Please design the low wall on the operator's side of our EDM's splash guard. Above it a hinged flap gives access to the work.

The wall stands on the flat iron rim of a gutter. Take the rim's top and the wall's outer face as datums.

- The rim's inner edge lies 22 mm inside the outer face. Fluid that runs down the wall must end in the gutter.
- Two posts of 20 mm square steel tube stand against the wall's inner face, one at each end, 848 mm over their outer sides. The wall holds them upright.
- The flap's hinge has its axis 155 mm up. Its lower leaf, 840 mm long and 9 mm wide, lies on the outer face.

One post carries a door of about 3 kg, with its centre 340 mm from the wall, which is 10 N m. People lean on the wall. The fluid is water-based. We build 50 machines a year.

This wall has to keep water in, hold two posts and bear people who lean on it, so it is one piece of 3 mm steel DC01, laser cut, bent once, drilled and painted. Hinge and posts can be welded to it.

The upright part is 848 mm wide and ends 154 mm up, 1 mm under the hinge's axis. It backs each post over about 150 mm of height. The door's 10 N m then pulls at the ends of that seam with only 10 / 0.15 = 67 N.

The foot is a flange turned inward, 24 mm deep. It reaches 2 mm past the rim's inner edge, so fluid drips into the gutter and does not stay on the rim. Four M5 screws go through it, 12 mm from the outer face, near the middle of the rim's usable width. The flange is 804 mm long and stops 2 mm short of each post, so the posts can stand beside it. Beyond the flange the upright part only starts 6 mm above the rim, where the bend ends. This leaves a hole beside each post, 2 mm wide and 6 mm high, through which fluid would run outside. At assembly, the flange and the posts' feet are therefore bedded on silicone sealant, and both holes are filled with it.

People who lean on the wall set the sheet's thickness. A push of 200 N at its top edge is 200 × 0.154 = 31 N m at the foot. The flange takes this at its four screws. If 50 mm of its length works at each, the stress in 1.52 mm sheet would be 31,000 / (4 × 50 × 1.52² / 6) = 400 MPa, and DC01 yields at 280 MPa at most. In 3 mm sheet it is 31,000 / (4 × 50 × 3² / 6) = 103 MPa, and DC01 can be counted on for 140 MPa. The screw holes begin only 3 mm from the bend, so they are drilled after bending, from below.

The posts stand 1.5 mm further in than they would behind 1.52 mm sheet. They overhang the rim's inner edge by 1 mm and keep 19 mm to stand on. The door moves in with its post, so its designer is asked to make it 1.5 mm shorter, which keeps its gap to the next door. The flap closes against the posts, so its designer is asked for a steel strip, 1.5 mm thick and 20 mm wide, on the inner face at each end.

The model, in FreeCAD:

```python
"""Near wall."""

import math
import FreeCAD as App
import Part
from FreeCAD import Vector

SHEET = 3
GUARD_X = (-390, 458)
GUARD_LIP = 20
GUARD_POST = 20
FLAP_Z = 155
CLEARANCE = {5: 5.5}
GUARD_W = GUARD_X[1] - GUARD_X[0]


def folded(height, depth, length, t=SHEET):
    """Sheet bent into an L along x, with an inside radius of one thickness."""
    x = -length / 2
    bend = 2 * t  # outside radius, and the place of its centre
    outer = bend - bend * math.sqrt(0.5)
    inner = bend - t * math.sqrt(0.5)
    wire = Part.Wire([
        Part.LineSegment(Vector(x, 0, height), Vector(x, 0, bend)).toShape(),
        Part.Arc(Vector(x, 0, bend), Vector(x, outer, outer), Vector(x, bend, 0)).toShape(),
        Part.LineSegment(Vector(x, bend, 0), Vector(x, depth, 0)).toShape(),
        Part.LineSegment(Vector(x, depth, 0), Vector(x, depth, t)).toShape(),
        Part.LineSegment(Vector(x, depth, t), Vector(x, bend, t)).toShape(),
        Part.Arc(Vector(x, bend, t), Vector(x, inner, inner), Vector(x, t, bend)).toShape(),
        Part.LineSegment(Vector(x, t, bend), Vector(x, t, height)).toShape(),
        Part.LineSegment(Vector(x, t, height), Vector(x, 0, height)).toShape(),
    ])
    return Part.Face(wire).extrude(Vector(length, 0, 0))


top = FLAP_Z - 1
part = folded(top, GUARD_LIP + 4, GUARD_W - 2 * GUARD_POST - 4)
# Its ends back the posts; sealant fills the hole that is left beside each
slab = Part.makeBox(GUARD_W, SHEET, top - 2 * SHEET, Vector(-GUARD_W / 2, 0, 2 * SHEET))
part = part.fuse(slab).removeSplitter()

# Wall screws, drilled after bending
holes = [Part.makeCylinder(CLEARANCE[5] / 2, SHEET + 2, Vector(x, 12, -1)) for x in (-360, -120, 120, 360)]
part = part.cut(holes)

result = part
Part.show(result)
```
